Three stainless screws, M10 × 0.75, level the platform of a wafer lift and pass down through its aluminium frame. Once a screw is set by hand, something must lock it from below, again by hand and without changing the height. Between the frame's underside and the screw's own knob, 16 across, there is 11.5 of thread at mid setting and 9.5 with the screw fully up. A hand on the platform's corner can pull a screw upward with about 100 N. The air is clean and filtered, and parts are wiped with isopropanol. With three to a lift, the yearly need is 450.

A nut run up against the frame's underside pulls the screw down, the way the platform's weight already pushes it. The thread's play is therefore taken up before locking, and the height stays. The same nut blocks the screw when a hand pulls it upward: 100 N spreads over 6 / 0.75 = 8 turns of thread.

I turn it from C360 brass, which cuts a clean fine thread and does not gall on the stainless screw, and plate it with nickel. It is 6 thick, so 3.5 of free run remains with the screw fully up, enough to back it off by more than four turns.

Fingers are the only tool. The rim is 17 across, slightly larger than the knob below it, so it can be felt and held apart. It has 30 knurled grooves and chamfered edges.

The model, in CadQuery:

```python
"""Levelling lock nut."""

import cadquery as cq
import math

LEVEL_D = 10
KNOB_T = 6
LEVEL_NUT_D = 17
KNURLS = 30
KNURL_CUT, KNURL_CHAMFER = 0.45, 0.6


def knurled_disc(d, t):
    knurls = (
        cq.Workplane("XY")
        .polarArray(d / 2, 0, 360, KNURLS)
        .polygon(4, KNURL_CUT * math.sqrt(2))
        .extrude(t)
    )
    return (
        cq.Workplane("XY")
        .circle(d / 2)
        .extrude(t)
        .edges("%CIRCLE")
        .chamfer(KNURL_CHAMFER)
        .cut(knurls)
    )


nut = (
    knurled_disc(LEVEL_NUT_D, KNOB_T)
    .faces(">Z")
    .workplane(origin=(0, 0, KNOB_T))
    .hole(LEVEL_D)
)

result = nut
```
